A servo motor's signal cable plugs in through a window in the plastic rear cover. Design the lid that closes the window and holds the cable's seal.

Datum: centre of the window on the cover's face, x toward the motor's front.

- Window: 2.8 mm along x, 7.2 mm across.
- M1.6 threads at (2.7, −4.3) and (−2.7, 4.3) mm, for screws 6 mm long; they take 1.9 mm of thread.
- Cable: 2.6 mm, axis 3.2 mm above the face, leaving at 45 degrees between +x and +y through the point (2.95, 4.25).
- Seal: gasket 1.3 mm thick, to work at 1.0 mm. Its grommet is 4.6 mm wide at the top, 5.9 mm high and 2.4 mm long, and wants 0.3 mm of squeeze.
- The cover ends at x −5.4 mm; height limit 8 mm.
- Opened in service to change the cable. Coolant spray. 100,000 a year.

A slanting cable wants a wall square to it, so one corner of the 9.8 × 12.4 mm plan is cut off at 45 degrees, 3.9 mm along each side. The cut face is 5.5 mm long and takes an opening 4.3 mm wide at the top and 5.6 mm high, 0.3 mm less than the grommet each way.

The two screws lie on the other diagonal, clear of cable and window. Each sits in a notch that runs out through its corner, with its seat at 4.1 mm height, so a 6 mm screw reaches 1.9 mm into its thread. The roof, at 6.6 mm, stands above the heads.

Beside each screw a foot reaches 1 mm below the rim. It lands on the cover and stops the gasket at 1.0 mm, however often the hood is refitted. Glass-filled PA6, injection moulded with 1 mm walls, 0.8 mm round the notches, and 1.5 degrees of draft on the outside, the room and the cable's opening, is stiff enough to press the rubber evenly. The notches and the columns under the screws have the same draft, as straight sides would drag on the steel. Each notch widens upward, by 0.07 mm a side over its 2.5 mm, and each column slims toward the rim, so the screw heads keep their room and the walls their thickness.

The part in FreeCAD (millimetres):

```python
"""Encoder hood."""

import FreeCAD as App
import Part
from FreeCAD import Vector
from math import radians, tan

HOOD_H, HOOD_WALL, HOOD_DRAFT, HOOD_CORNER_R, HOOD_EDGE_R = 6.6, 1, 1.5, 0.7, 0.4
ENCODER_SEAT = 4.1
NOTCH_R = 1.75
NOTCH_WALL = 0.8
NOTCH_REACH = 4
HOOD_CLEAR_D = 1.8
COLUMN_R = 1.9
FOOT_R = 1
GASKET_T = 1
GROMMET_WALL = 0.85
GROMMET_R = 1.4
ENCODER_CABLE_D = 2.6
ENCODER_HOOD_L = 9.8
ENCODER_HOOD_W = 12.4
ENCODER_HOOD_CUT = 3.9
ENCODER_HOOD_SCREWS = [(2.7, -4.3), (-2.7, 4.3)]
ENCODER_GROMMET_L = 2.4

ENCODER_HOOD_PLAN = [
    Vector(ENCODER_HOOD_L / 2, -ENCODER_HOOD_W / 2, 0),
    Vector(ENCODER_HOOD_L / 2, ENCODER_HOOD_W / 2 - ENCODER_HOOD_CUT, 0),
    Vector(ENCODER_HOOD_L / 2 - ENCODER_HOOD_CUT, ENCODER_HOOD_W / 2, 0),
    Vector(-ENCODER_HOOD_L / 2, ENCODER_HOOD_W / 2, 0),
    Vector(-ENCODER_HOOD_L / 2, -ENCODER_HOOD_W / 2, 0),
]


def outline(points, z, inset, r):
    """A counterclockwise polygon, drawn in by inset and then rounded to r at its corners."""
    arcs = []
    for i, point in enumerate(points):
        before = (point - points[i - 1]).normalize()
        after = (points[(i + 1) % len(points)] - point).normalize()
        inward = (after - before) * (1 / before.cross(after).z)
        corner = point + inward * inset + Vector(0, 0, z)
        reach = r * tan(before.getAngle(after) / 2)
        middle = corner + inward * (r - r / inward.Length)
        arcs.append((corner - before * reach, middle, corner + after * reach))
    edges = []
    for i, (start, middle, end) in enumerate(arcs):
        edges.append(Part.Arc(start, middle, end).toShape())
        edges.append(Part.LineSegment(end, arcs[(i + 1) % len(arcs)][0]).toShape())
    return Part.Wire(edges)


def drafted(points, z, height, inset, r, draft):
    """A block on a rounded polygon, slimmer at the top if draft is positive."""
    lean = height * tan(radians(draft))
    return Part.makeLoft([outline(points, z, inset, r), outline(points, z + height, inset + lean, r - lean)], True, True)


def hood_notches(r, z, height, draft):
    """Round each screw, and from there out through the corner."""
    notches = []
    for x, y in ENCODER_HOOD_SCREWS:
        out_x, out_y = NOTCH_REACH * x / abs(x), NOTCH_REACH * y / abs(y)
        left, right = min(x, x + out_x) - r, max(x, x + out_x) + r
        front, back = min(y, y + out_y) - r, max(y, y + out_y) + r
        points = [Vector(left, front, 0), Vector(right, front, 0), Vector(right, back, 0), Vector(left, back, 0)]
        notches.append(drafted(points, z, height, 0, r - 0.05, draft))
    return Part.makeCompound(notches)


def hood_block(inset):
    """The outside of a hood or, with its wall as inset, the room in it."""
    wall = NOTCH_WALL if inset else 0
    block = drafted(ENCODER_HOOD_PLAN, GASKET_T, HOOD_H - GASKET_T - inset, inset, HOOD_CORNER_R, HOOD_DRAFT)
    if not inset:
        block = block.makeFillet(HOOD_EDGE_R, [e for e in block.Edges if abs(e.CenterOfMass.z - HOOD_H) < 1e-4])
    # wider at the top, to leave the mould
    return block.cut(hood_notches(NOTCH_R + wall, ENCODER_SEAT - wall, HOOD_H, -HOOD_DRAFT))


def grommet_gate():
    """The opening for the grommet, inward from the face that the cable leaves by."""
    half, top = ENCODER_CABLE_D / 2 + GROMMET_WALL, HOOD_H - HOOD_WALL
    lean = top * tan(radians(HOOD_DRAFT))
    section = Part.makePolygon([
        Vector(0, -half - lean, 0), Vector(0, half + lean, 0),
        Vector(0, half, top), Vector(0, -half, top), Vector(0, -half - lean, 0),
    ])
    gate = Part.Face(section).extrude(Vector(-ENCODER_GROMMET_L, 0, 0))
    gate = gate.makeFillet(GROMMET_R, [
        e for e in gate.Edges
        if abs(e.CenterOfMass.z - top) < 1e-4 and abs(e.Length - ENCODER_GROMMET_L) < 1e-4
    ])
    leave = Vector((ENCODER_HOOD_L - ENCODER_HOOD_CUT) / 2, (ENCODER_HOOD_W - ENCODER_HOOD_CUT) / 2, 0)
    return gate.transformed(App.Placement(leave, App.Rotation(Vector(0, 0, 1), 45)).toMatrix())


def hood_hollow():
    """The room in a hood, less a column under each screw"""
    # slimmer at the rim, so that the core draws out
    return hood_block(HOOD_WALL).cut(hood_notches(COLUMN_R, 0, ENCODER_SEAT, -HOOD_DRAFT))


shell = hood_block(0).cut(hood_hollow()).cut(grommet_gate())

# Beside each screw a foot stands on the motor, and sets the gasket's squeeze
feet = drafted(ENCODER_HOOD_PLAN, 0, GASKET_T, 0, HOOD_CORNER_R, 0)
feet = feet.common(hood_notches(FOOT_R - 0.1, 0, GASKET_T, 0))
for x, y in ENCODER_HOOD_SCREWS:
    feet = feet.cut(Part.makeBox(2 * FOOT_R, 2 * FOOT_R, GASKET_T, Vector(x - FOOT_R, y - FOOT_R, 0)))
shell = shell.fuse(feet).removeSplitter()

for x, y in ENCODER_HOOD_SCREWS:
    shell = shell.cut(Part.makeCylinder(HOOD_CLEAR_D / 2, HOOD_H, Vector(x, y, 0)))

result = shell.removeSplitter()
Part.show(result)
```
